Two controls on a hand pipette get their clicks from this part: a finger rest that swings 40° each way and a lock slider that moves 3.4 mm. In mm from the frame's top face and the vertical axis, a bush with a 16 thread, and a 14.6 neck from 2 up, passes through and clamps at 9.7 up; the rest's bore narrows from 19 at 1.3 up to 18.7 at 9.5, with nine front notches 0.6 deep, 10° apart, above 6.6, and a 90° stop recess of 10.45 radius behind, up to 3.9; the slider's pawl, 1.4 thick, has a slot 2.1 wide and 2.4 deep, 10.5 forward, its underside 9.8 down when locked; and the cover, which needs holding down, has a 22.6 by 24.4 oval recess, its floor level with the frame's top face, with a 2.5 wide rib behind. The rest lifts with 25 N, 18 behind the axis, and 40,000 a year must survive steam at 121 °C.

Both clicks need springs that survive steam, and moulding them in one piece with the bearing saves two parts. I chose PEEK because the rest's click strains it more than a glass-filled plastic would stand.

- **Rest.** A finger 3 mm wide and 8 mm long carries a nib that must spring in by 0.53 mm. That strains its root by about 1.5 × 1.3 × 0.53 / 5.8² = 3.1%. The finger ends 0.3 mm below the clamped face, so the bush can't trap it.
- **Lock.** A blade 1 mm thick hangs through the pawl's slot. Its 0.6 mm bump sits midway in the travel, so it holds the pawl at either end. Passing it costs 1.5 × 1 × 0.55 / 7.1² = 1.6% strain.

The ring's own neck leaves the rest 0.1 mm of play all round. A lug 10° wide in the 90° recess gives 40° each way. The 1.2 mm deck holds the cover down, and a slot over its rib stops the ring turning.

The part in build123d (millimetres):

```python
"""Detent ring."""

import math
from build123d import *

LOW = (Align.CENTER, Align.CENTER, Align.MIN)
DRAFT = 0.7
HANDLE_H = 96.5
KEY_W, KEY_PLAY = 2.5, 0.12  # width of the cover's rib, and play of the slot over it
FRAME_TOP = 95.3
NOTCH_R = 9.95
RING_Z, RING_T, RING_H, RING_R, FINGER_L, FINGER_W = FRAME_TOP, 1.2, 9.7, 9.4, 8.3, 3
LOCK_TRAVEL = 3.4
PAWL_T = 1.4
PAWL_Z = 85.5
BLADE_Y = -10.5
BLADE_W = 2.2
BLADE_T = 1


def polar(r, angle):
    return r * math.cos(math.radians(angle)), r * math.sin(math.radians(angle))


def half_section(*points):
    """A face in XZ through (radius, height) points, to revolve."""
    return Face(Wire.make_polygon([(r, 0, z) for r, z in points]))


def oval(z, half, front, back, full=2.0):
    """The handle's section: an ellipse behind, fuller in front."""
    points = []
    for angle in range(90, 450, 15):
        c, s = polar(1, angle)
        depth, n = (back, 2) if s > 0 else (front, full)
        r = (abs(c / half) ** n + abs(s / depth) ** n) ** (-1 / n)
        points.append(Vector(r * c, r * s, z))
    return Face(Wire([Edge.make_spline(points, periodic=True, parameters=list(range(25)))]))


def front(y, z):
    """A plane across y that looks toward the front."""
    return Plane((0, y, z), x_dir=(1, 0, 0), z_dir=(0, -1, 0))


DECK = (11.2, 11.6, 12.6)  # the detent ring's deck


def ring_key(more=0.0):
    """A rib in the cover's back that keeps the detent ring from turning."""
    with BuildPart() as key:
        with BuildSketch(Plane.XY.offset(HANDLE_H)):
            with Locations((0, DECK[2])):
                Rectangle(KEY_W + more, 2.2 + more)
        extrude(amount=-17, taper=-DRAFT)
    return key.part


NIB_Z = RING_H - 1.5
CLICK_Z = PAWL_Z + (PAWL_T + LOCK_TRAVEL) / 2 - RING_Z

with BuildPart() as ring:
    extrude(oval(0, *DECK), RING_T, dir=(0, 0, 1))
    revolve(half_section((0, RING_T), (RING_R, RING_T), (RING_R - 0.15, RING_H), (0, RING_H)), Axis.Z)
    revolve(half_section((9, RING_T), (10.3, RING_T), (10.3, 3.5), (9, 3.5)).rotate(Axis.Z, 85), Axis.Z, 10)  # stop for the rest
    revolve(half_section((0, 0), (8.08, 0), (8.22, RING_H), (0, RING_H)), Axis.Z, mode=Mode.SUBTRACT)
    add(Pos(0, 0, -RING_Z) * ring_key(KEY_PLAY), mode=Mode.SUBTRACT)
    with Locations(*[(side * (FINGER_W + 1) / 2, -8, RING_H - FINGER_L) for side in (-1, 1)]):  # slots that free the finger
        Box(1, 4, FINGER_L, align=LOW, mode=Mode.SUBTRACT)
    with Locations((0, -8, RING_H - 0.3)):
        Box(FINGER_W + 1, 4, 1, align=LOW, mode=Mode.SUBTRACT)
    for z, tip in ((NIB_Z - 1, NOTCH_R - 0.03), (NIB_Z, NOTCH_R - 0.03), (NIB_Z + 1.1, NOTCH_R - 0.65)):  # nib for the rest's notches, with a lead
        with BuildSketch(Plane.XY.offset(z)):
            Polygon((1, 0.92 - tip), (-1, 0.92 - tip), (-0.08, -tip), (0.08, -tip), align=None)
    loft(ruled=True)
    with BuildSketch(front(BLADE_Y, CLICK_Z)):  # pointed blade through the pawl; its 30 degree bump, drawn 0.15 into the pawl, holds it at either end
        Polygon((0, -CLICK_Z), (-BLADE_T, -CLICK_Z), (-BLADE_T, 1.35), (-BLADE_T - 0.6, 0.3), (-BLADE_T - 0.6, -0.3), (-BLADE_T, -1.35),
                (-BLADE_T, -2.4), (-0.3, -3.6), (0, -3.6), align=None)
    extrude(amount=BLADE_W / 2, both=True)

result = ring.part
```
